Design the piece that ties the top of an upright lift to the deck plate above it and keeps the two in line. We need 24 a year.

Take the deck's underside and the lift's centreline as datum. The lift's flat back is 85 wide and has M5 threads 39 and 74 below the deck, 20 to each side. A 2 mm shim lies under the deck. Through deck and shim come two M6 screws, 25 to each side, reaching 13 below the shim. A 6 mm dowel fixed in the deck comes down on the centreline and reaches 15 below the shim. All three lie 7.5 behind the lift's back.

Behind the lift there are 18 mm before the air hoses. If a tube jams, the lift's drive can force lift and deck apart with 2150 N, on the tube's line 137 in front of the lift's back. The deck's next bolts, into the frame, are 58 behind that back. The deck must come off again without disturbing the lift.

One flat block can meet both faces: its side lies on the lift's back and its top edge under the shim. It is milled from 6061 and anodised.

At 15 mm thick it puts the deck's screws in mid-thickness, 7.5 mm from the lift, and leaves 3 mm to the hoses. It is 80 mm wide and 88 long, so it reaches past both rows of M5 screws. Their heads sink 6 mm into the back, clear of the hoses.

The top edge has two M6 threads 16 mm deep. In a jam the deck can lever on its frame bolts, 195 mm behind the tube and 50.5 mm behind these screws. The pair then carries up to about 2150 × 195 / 50.5 = 8300 N, or 4150 N each: about 207 MPa on a stress area of 20.1 mm², where a class 8.8 screw yields at 640 MPa. The four M5 screws share the same pull at 2075 N each, about 146 MPa in shear on 14.2 mm². The dowel's hole is reamed to 6.02 mm for a sliding fit, so the deck lifts off. It is 17 mm deep, so the dowel never bottoms and the shim alone sets the height.

The model, in FreeCAD:

```python
"""Lift hanger. x runs up from its lower end to the edge under the shim, y = 0 is the lift's centreline, and z runs from its back, where the M5 heads sink in, to the face on the lift."""

import FreeCAD as App
import Part
from FreeCAD import Vector

DOWN = Vector(0, 0, -1)
RIGHT = Vector(1, 0, 0)


def grid(xs, ys):
    return [(x, y) for x in xs for y in ys]


def pair(half, middle=0):
    return (middle - half, middle + half)


PITCH = {3: 0.5, 4: 0.7, 5: 0.8, 6: 1, 8: 1.25, 10: 1.5, 16: 2}
TAP_DRILL = {3: 2.5, 4: 3.3, 5: 4.2, 6: 5, 8: 6.8, 10: 8.5, 16: 14}
CLEARANCE = {3: 3.4, 4: 4.5, 5: 5.5, 6: 6.6, 8: 9, 10: 11}
COUNTERBORE = {4: 8, 5: 9.5, 6: 11, 8: 14, 10: 17}
dowel = 6
dowel_hole = dowel + 0.02
frame_top = 1220
lift_z = 186
mount_thick, mount_width, mount_screws_y, mount_edge_screws = 15, 80, pair(20), pair(25)
shim_thick = 2  # picked to fill the gap between hanger and deck
hanger_x = (944, frame_top - shim_thick - lift_z)
hanger_screws_x = (960, 995)


def on_x(x, points):
    return [Vector(x, y, z) for y, z in points]


def on_z(z, points):
    return [Vector(x, y, z) for x, y in points]


def drill(points, face, d, depth):
    return [Part.makeCylinder(d / 2, depth, point, face * -1) for point in points]


def tap(points, face, size, depth):
    """Blind threads, drilled three pitches deeper."""
    return drill(points, face, size, depth) + drill(points, face, TAP_DRILL[size], depth + 3 * PITCH[size])


def counterbore(points, face, size, sink, depth):
    return drill(points, face, CLEARANCE[size], depth) + drill(points, face, COUNTERBORE[size], sink)


def plate(xs, ys, thick, radius):
    box = Part.makeBox(xs[1] - xs[0], ys[1] - ys[0], thick, Vector(xs[0], ys[0], 0))
    corners = [e for e in box.Edges if abs(e.CenterOfMass.z - thick / 2) < 0.001]
    return box.makeFillet(radius, corners)


screws = grid([x - hanger_x[0] for x in hanger_screws_x], mount_screws_y)
edge = hanger_x[1] - hanger_x[0]
face = RIGHT
dowel_depth = 17

part = plate((0, edge), pair(mount_width / 2), mount_thick, 2)
holes = counterbore(on_z(0, screws), DOWN, 5, 6, mount_thick)
holes += tap(on_x(edge, grid(mount_edge_screws, [mount_thick / 2])), face, 6, 16)
holes += drill([Vector(edge, 0, mount_thick / 2)], face, dowel_hole, dowel_depth)

result = part.cut(holes).removeSplitter()
Part.show(result)
```
